Please design the upper cover of a bench-top plate reader; we need 600 a year. Datum: bench level at the body's centre, x right, y back, z up.

- **Lower cover:** seam at z 240, outline 419 x 508. Its front is sunk 5 between x -176 and 176. Its lip follows this outline and stands 4 above the seam, 2 inside the outer face. It carries on the outward lean of the walls below, so at the back its top stands 0.23 further out.
- **Posts:** three, 12 across with M4 threads, tops at z 424.5, at (±145, 184) and (-80, -144).
- **Door:** wraps from roof to front, 3 thick, centred on x 36. It is 158 wide at its lower edge (z 283) and 162 at the roof; its rear edge is at y -31.
- **Door hinges:** two, 0.45 N m each. Their leaves' top faces lie at z 422, with holes at x -57.5 and 129.5, y -51 and -29. Their 8 mm barrels lie on the door's axis at y -40, z 426; the door opens by 96°.
- **Tube ports:** two 8 mm plugs at (-94, -144) and (-66, -144).

The tallest unit inside reaches z 401. Stay within 480 x 600 x 500. Room light must stay out. Expect 24 V electronics inside and 70% ethanol outside.

This cover has to carry a door, sit on three posts and keep light out, all in one piece. Injection moulding gives the bosses, ledge and seam together; formed sheet would need each added. PC-ABS V0 is flame-retardant, as the electronics require. Ethanol resistance is to be tested.

- **Draw:** the 4 mm walls lean inward by about 1° or more, and the door opening widens toward the roof. The shell therefore leaves a two-plate mould without slides.
- **Seam:** a 1.3 mm skirt passes outside the lower cover's lip with 0.7 mm clearance at the seam. Above it the lip leans outward and the skirt inward, so at the lip's top at the back 0.7 - 0.23 - 0.09 = 0.38 mm is left. A 1.6 mm skirt would leave only 0.08 mm there, too little for mouldings of this size. At the two bevels beside the sunk front, the skirt is only 1.3 × 5 / √(5² + 7²) = 0.76 mm thick, over its 4 mm of height; the moulder is asked to confirm that it fills there. Light has to turn twice.
- **Door ledge:** it is 8 mm wide and lies 3.5 mm below the surface, so the door overlaps it by about 7 mm. Its sides run back to y -46, 2 mm ahead of the hinge barrels; if they ended at y -60, another 14 mm of each side joint would be open straight into the reader. Further back the barrels are in the way, and behind them the door's tail swings down. There the joint is 1 mm wide at the door's rear edge and 0.7 mm at its sides, and this cover alone does not keep room light out: it needs the lip and the foam below.
- **Door's rear edge:** the door's designer is asked for a black lip along it, 160 mm wide and 2 mm thick with its top at z 430, that reaches back under the roof to y -20. Between y -34 and the door's edge it steps up 2 mm to the door's underside, at z 435 - 3 = 432, and is glued on there from below once the door is in. As the door opens, the lip swings down to z 426 - √(20² + 4²) = 405.6, and would strike the lead of the tallest unit, which crosses there at z 412. The harness's designer is asked to bend that lead down beside the unit and to keep it below z 404 behind y -45.
- **Beside the hinges:** each side joint is still open for 2 mm ahead of the hinge barrel and 6 mm behind it. Soft black foam, glued onto the hinge leaves once they are in, closes both places, and also the 432 - 430 = 2 mm between the barrel's top and the door. It reaches up to the roof and the door, and 2 mm in past the opening's edge, where the lip's ends touch it. Light at the door's rear edge and beside the hinges is then to be tested.
- **Hinge bosses:** each hinge's screws stand 22 mm apart, so they see 450 / 22 = 20 N. Bosses 7 mm across with 2.3 mm holes take thread-forming screws.
- **Posts:** the screws sit in wells with 3.5 mm floors. The front well lies between the ports, in their shared oval recess.

The model, in CadQuery:

```python
"""Upper shell."""

import math
import cadquery as cq

CLEAR = {2.5: 2.9, 2.9: 3.4, 3: 3.4, 4: 4.5, 6: 6.6}  # clearance holes
WALL = 4
SKIN = 3
DRAFT = 1
SEAM, TOP = 240, 440
SINK, EDGE_R, PANEL_X = 5, 9, 176  # the panel lies sunk between two rounded rims
ROOF, LIP, LIP_SET = TOP - SINK, 4, 2
HOOD_SIDE = [(209.5, SEAM, 0), (208, 330, 600), (198, TOP + 10, 0)]
HOOD_FRONT = [(-254, SEAM, 0), (-252.5, 325, 500), (-216, TOP, 44)]
HOOD_BACK = [(254, SEAM, 0), (252, 325, 500), (230, TOP, 30)]
DOOR_X, DOOR_W, DOOR_BOTTOM, DOOR_BACK = 36, 159, 282, -30
DOOR_AXIS = (DOOR_BACK - 10, ROOF - 9)
DOOR_LUGS, HINGE_HOLES = (57, 69), [(21, -11), (21, 11)]
PORT_AT, PORT_PITCH, PORT_D, PORT_SINK = (-80, -144), 28, 8, 2  # tubing ports of the optional injectors, plugged
WELL_Z, WELL_FLOOR = ROOF - 7, 3.5  # wells for the hood's screws
WELLS = {(-145, 184): (44, 14), (145, 184): (44, 14), PORT_AT: (9, 9)}

UP = (0, 0, 1)
DOWN = (0, 0, -1)


def drafted(way, at, w, h, length, draft=DRAFT):
    """A slot or circle at a point that widens by the draft along a way."""
    grow = length * math.tan(math.radians(draft))
    prism = cq.Workplane(cq.Plane(at, (1, 0, 0), way))
    if w == h:
        prism = prism.circle(w / 2).workplane(offset=length).circle(w / 2 + grow)
    else:
        prism = prism.slot2D(w, h).workplane(offset=length).slot2D(w + 2 * grow, h + 2 * grow)
    return prism.loft(ruled=True)


def outline(plane, left, right, inset=0):
    """Two outlines joined into a wire that runs on past the seam."""
    def longer(rows):
        (u0, z0, _), (u1, z1, _) = rows[:2]
        return [(u0 + (u0 - u1) / 4, z0 + (z0 - z1) / 4, 0), *rows[1:]]
    corners = (longer(left) + longer(right)[::-1])[::-1]
    points = [cq.Vector(u, z) for u, z, _ in corners]
    wire = plane
    for k, (_, _, r) in enumerate(corners):
        before = (points[k] - points[k - 1]).normalized()
        after = (points[(k + 1) % len(points)] - points[k]).normalized()
        share = 1 / (1 + before.dot(after))
        at = points[k] + cq.Vector(UP).cross(before + after) * (share * inset)
        if r:
            reach = (r - inset) * before.cross(after).z * share
            start, end = at - before * reach, at + after * reach
            wire = wire.lineTo(start.x, start.y).tangentArcPoint((end.x, end.y), relative=False)
        elif k == 0:
            wire = wire.moveTo(at.x, at.y)
        else:
            wire = wire.lineTo(at.x, at.y)
    return wire.close()


def flanks(inset=0):
    """All that lies between the two side walls."""
    plane = cq.Workplane("XZ", origin=(0, 300, 0))
    return outline(plane, [(-x, z, r) for x, z, r in HOOD_SIDE], HOOD_SIDE, inset).extrude(600)


def panel_outline(x, inset):
    plane = cq.Workplane("YZ", origin=(x, 0, 0))
    return outline(plane, HOOD_FRONT, [(300, SEAM, 0), (300, TOP, 0)], inset + SINK)


def panel(inset=0):
    """All that lies behind the sunk panel."""
    return panel_outline(-250, inset).extrude(500)


def crown(inset):
    """The panel, rising by a bevel into the rims."""
    rises = ((-250, 7), (-PANEL_X - 5, 7), (-PANEL_X, 0), (PANEL_X, 0), (PANEL_X + 5, 7), (250, 7))
    wires = [panel_outline(at, inset - rise).val() for at, rise in rises]
    return cq.Workplane(obj=cq.Solid.makeLoft(wires, True))


def is_rim(e):
    """Tells the edges between the side walls and the front, roof and back."""
    middle, span = e.Center(), e.endPoint() - e.startPoint()
    return abs(middle.x) > PANEL_X and (abs(span.z) > 5 and abs(span.y) < 100 or middle.z > ROOF)


def body(inset=0):
    """The hood's shape, so far inside its outer face."""
    return (
        outline(cq.Workplane("YZ", origin=(-250, 0, 0)), HOOD_FRONT, HOOD_BACK, inset)
        .extrude(500)
        .intersect(flanks(inset))
        .edges()
        .filter(is_rim)
        .fillet(EDGE_R - inset)
        .intersect(crown(inset))
    )


def door_outline(grow, back=DOOR_BACK):
    """The top door's outline, drawn through the hood; it widens toward the roof."""
    low, spread = DOOR_BOTTOM - grow, 2.5
    half = DOOR_W / 2 + grow
    return (
        cq.Workplane("XZ", origin=(DOOR_X, back, 0))
        .polyline([(-half, low), (half, low), (half + spread, TOP), (-half - spread, TOP)])
        .close()
        .extrude(250)
        .edges("|Y and <Z")
        .fillet(14 + grow)
    )


PORTS = [(PORT_AT[0] + side * PORT_PITCH / 2, PORT_AT[1]) for side in (-1, 1)]
HINGES = [
    cq.Location((DOOR_X, *DOOR_AXIS))
    * cq.Location((0, 0, 0), (0, 0, 1), turn)
    * cq.Location((DOOR_LUGS[1] + 3.5, 0, 0))
    for turn in (0, 180)
]
ledge_end = DOOR_BACK - 14  # the side ledges stop 2 short of this, just ahead of the hinge barrels

# the upper shell's outside
outside = (
    body()
    .cut(door_outline(0, ledge_end).cut(panel(SKIN + 0.5)))
    .cut(drafted(UP, (*PORT_AT, ROOF - PORT_SINK), PORT_PITCH + 26, 26, 3, 30))
)
for at, (length, width) in WELLS.items():
    outside = outside.cut(drafted(UP, (*at, WELL_Z), length, width, 10, 5))

# the room in it
room = (
    body(WALL)
    .cut(door_outline(WALL, ledge_end - 1).cut(panel(2 * SKIN + 0.5)))
    .cut(drafted(UP, (*PORT_AT, ROOF - PORT_SINK - WALL), PORT_PITCH + 29, 29, 3, 30))
)
for at, (length, width) in WELLS.items():
    room = room.cut(drafted(UP, (*at, WELL_Z - WELL_FLOOR), length + 6, width + 6, 10, 5))
for hinge in HINGES:  # bosses for the hinges
    for x, y in HINGE_HOLES:
        foot = (hinge * cq.Location((x, y, -4))).toTuple()[0]
        room = room.cut(drafted(UP, foot, 7, 7, 10))
        room = room.union(drafted(DOWN, (foot[0], foot[1], foot[2] + 9), 2.3, 2.3, 10, 0.5))
y, z = DOOR_BACK, ROOF - WALL
relief = (  # relief for the door's tail
    cq.Workplane("YZ", origin=(DOOR_X - DOOR_W / 2 - 3, 0, 0))
    .polyline([(y - 1, z - 1), (y + 4, z - 1), (y - 1, z + 4)])
    .close()
    .extrude(DOOR_W + 6)
)
lip = body(LIP_SET - 0.7).intersect(  # room for the lower cover's lip, which leans outward
    cq.Workplane("XY", origin=(0, 0, SEAM - 10)).circle(400).extrude(LIP + 10.5)
)
room = room.union(relief).union(lip)

# the openings that meet that room
openings = door_outline(-8, ledge_end + 1).union(door_outline(0).cut(door_outline(1, ledge_end - 2)))
for d, points in ((CLEAR[4], WELLS), (PORT_D, PORTS)):
    openings = openings.union(
        cq.Workplane("XY", origin=(0, 0, WELL_Z - 6))
        .pushPoints(list(points))
        .circle(d / 2)
        .extrude(TOP - WELL_Z + 6)
    )

below = cq.Workplane("XY").box(600, 600, SEAM + 0.5, centered=(True, True, False))  # a fine joint shows at the seam
result = outside.cut(below).cut(room).cut(openings)
```
